A servo turns a robot's base axis through one pair of spur gears; this is the small gear. Heights run from the servo's flange face along its shaft.

- Shaft: 22 mm across, shoulder at 7, end at 55, with a 6 mm key standing 2.5 mm proud and an M6 thread in its end.
- Mating gear: module 2, 88 teeth, 20°, tempered steel, teeth from 59 to 77, at 112 mm centre distance. The ratio is 11:3.
- A 38 mm washer, held by the M6 screw, bears on the outer end at 79.
- Pocket round the shaft: 68 mm across, floor at 88, open towards the mating gear.
- Torque: 9.6 N m rated, 29 N m peak, both ways, at up to 4,500 rpm in grease.
- Backlash of the pair: 0.08 mm, shared equally.

Our shop can't grind teeth. 300 a year.

The ratio and centre distance fix 24 teeth of module 2, with a 48 mm pitch circle and 52 mm tips. Peak force is 29 / 0.024 = 1.2 kN, which presses the flanks with about 630 MPa before load factors. Tempered 42CrMo4 can bear that and is still soft enough to hob. Hobbing comes last, on ground seats, so no hardening distorts the teeth afterwards. Each tooth is 0.04 mm thin, which is half the backlash.

The teeth run from 57 to 79 mm, 2 mm past the mating gear at each end, so small axial errors don't shorten the contact. They lie beyond the shaft's end, so a hub carries them back to the shoulder at 7 mm. The hub is 40 mm across, below the 43 mm root circle, and the hob runs out over it freely.

The 22 mm bore and a 6 mm keyway, 2.8 mm deep, run right through.

The model, in build123d:

```python
"""Pinion."""

import math
from typing import NamedTuple
from build123d import *

def polar(r, angle, about=(0, 0)):
    return about[0] + r * math.cos(math.radians(angle)), about[1] + r * math.sin(math.radians(angle))


def corners(points):
    """A polygon (x, y, radius) as the chain of circles that rounds it; a negative radius is a chamfer."""
    chain = []
    for before, here, after in zip(points[-1:] + points, points, points[1:] + points[:1]):
        p, r = Vector(*here[:2]), here[2] if len(here) > 2 else 0
        a, b = (p - Vector(*before[:2])).normalized(), (Vector(*after[:2]) - p).normalized()
        if r <= 0:
            chain += [(q.X, q.Y, 0) for q in ([p + a * r, p - b * r] if r else [p])]
        else:
            centre = p + (b - a).normalized() * (r / math.sqrt((1 + a.dot(b)) / 2))
            chain.append((centre.X, centre.Y, math.copysign(r, a.cross(b).Z)))
    return chain


def oblong(x0, x1, y0, y1, r):
    return corners([(x0, y0, r), (x1, y0, r), (x1, y1, r), (x0, y1, r)])


def bends(chain, inset=0):
    """Each circle's arc (start, middle, end, radius, sweep) where a taut band runs anticlockwise round the chain."""
    normals = []
    for a, b in zip(chain, chain[1:] + chain[:1]):
        lean = math.acos(max(-1, min(1, (a[2] - b[2]) / math.dist(a[:2], b[:2]))))
        normals.append(math.degrees(math.atan2(b[1] - a[1], b[0] - a[0]) - lean))
    arcs = []
    for circle, come, go in zip(chain, normals[-1:] + normals, normals):
        sweep, r = (go - come) % 360 if circle[2] >= 0 else -((come - go) % 360), circle[2] - inset
        if circle[2] == 0 and (sweep < 180) == (inset > 0):
            turn = (sweep + 180) % 360 - 180
            arcs.append((*[polar(r / math.cos(math.radians(turn / 2)), come + turn / 2, circle)] * 3, 0, turn))
        else:
            sweep -= 360 * (circle[2] == 0 and sweep > 180)
            arcs.append((*(polar(r, come + sweep * k / 2, circle) for k in range(3)), r, sweep))
    return arcs


def outline(chain, inset=0, z=0):
    """The closed wire round a chain of circles (x, y, r); r is negative in an inside corner."""
    if len(chain) == 1:
        return Wire.make_circle(chain[0][2] - inset, Plane((*chain[0][:2], z)))
    arcs, sides = bends(chain, inset), []
    for (start, middle, end, r, _), following in zip(arcs, arcs[1:] + arcs[:1]):
        straight = math.dist(end, following[0]) > 0.01
        if abs(r) > 1e-6:
            sides.append(Edge.make_three_point_arc((*start, z), (*middle, z), (*(end if straight else following[0]), z)))
        if straight:
            sides.append(Edge.make_line((*end, z), (*following[0], z)))
    return Wire(sides)


def slab(chain, z0, z1, inset=0, at=Plane.XY):
    return Solid.extrude(at * Face(outline(chain, inset, z0)), at.z_dir * (z1 - z0))


def turned(profile, at=Plane.XY):
    """The solid of revolution of a closed profile (r, z, radius or chamfer)."""
    return Solid.revolve(at * (Plane.XZ * Face(outline(corners(profile)))), 360, Axis(at.origin, at.z_dir))


def cut(*tools):
    add(list(tools), mode=Mode.SUBTRACT)


def keyway(width, to, z0, z1):
    return slab(oblong(0, to, -width / 2, width / 2, 0), z0, z1)


class Servo(NamedTuple):
    flange: int
    pilot: int
    pcd: int
    screw: int
    ear: int  # the flange's thickness
    body: int  # from the flange face to the brake
    brake: int  # to the encoder
    length: int
    encoder: int
    shaft: int
    shaft_length: int
    key: int
    end_screw: int
    sockets: tuple  # (r, z) of the power and the encoder socket


LARGE = Servo(130, 110, 145, 8, 14, 148, 178, 223, 94, 22, 55, 6, 6, ((84, -113), (57, -200)))
SHAFT_SHOULDER = 7
GEAR_MODULE = 2
PINION_TEETH = 24
BACKLASH = 0.04
PINION_Z = (SHAFT_SHOULDER, 79)
PINION_FACE = 22
PINION_HUB = 40
PINION_TIP = GEAR_MODULE * (PINION_TEETH + 2) / 2
PINION = [
    (LARGE.shaft / 2, PINION_Z[0], -0.5), (PINION_HUB / 2, PINION_Z[0], -0.8), (PINION_HUB / 2, PINION_Z[1] - PINION_FACE, 0.8),
    (PINION_TIP, PINION_Z[1] - PINION_FACE, -0.5), (PINION_TIP, PINION_Z[1], -0.5), (LARGE.shaft / 2, PINION_Z[1], -0.5),
]


def tooth_gaps(teeth, z0, z1):
    """What the hob takes from a 20 degree spur gear that has a tooth on +X."""
    m, r = GEAR_MODULE, GEAR_MODULE * teeth / 2
    base, root = r * math.cos(math.radians(20)), r - 1.25 * m

    def flank(radius, side):
        roll = math.acos(base / radius)
        half = (math.pi * m / 2 + BACKLASH) / (2 * r) + math.tan(roll) - roll - math.tan(math.radians(20)) + math.radians(20)
        return polar(radius, side * math.degrees(half))

    low = max(base + 0.05, r - 0.85 * m)
    radii = [low + (r + m + 0.3 - low) * k / 4 for k in range(5)]
    floor = flank(low, 1)[1]
    with BuildSketch() as gap:
        with BuildLine():
            for side in (1, -1):
                Spline(*(flank(radius, side) for radius in radii))
                ThreePointArc(flank(low, side), (root + 0.3 * (low - root), side * floor * 0.74), (root, side * floor * 0.15))
            Line((root, floor * 0.15), (root, -floor * 0.15))
            Line(flank(radii[-1], 1), flank(radii[-1], -1))
        make_face()
    one = Solid.extrude(Pos(0, 0, z0) * gap.face(), (0, 0, z1 - z0))
    return [one.rotate(Axis.Z, 360 * (k + 0.5) / teeth) for k in range(teeth)]


def key_depth(servo):
    return servo.shaft / 2 + servo.key / 2 - 0.2


with BuildPart() as pinion:
    add(turned(PINION))
    cut(*tooth_gaps(PINION_TEETH, PINION_Z[1] - PINION_FACE - 1, PINION_Z[1] + 1))
    cut(keyway(LARGE.key, key_depth(LARGE), *PINION_Z))

result = pinion.part
```
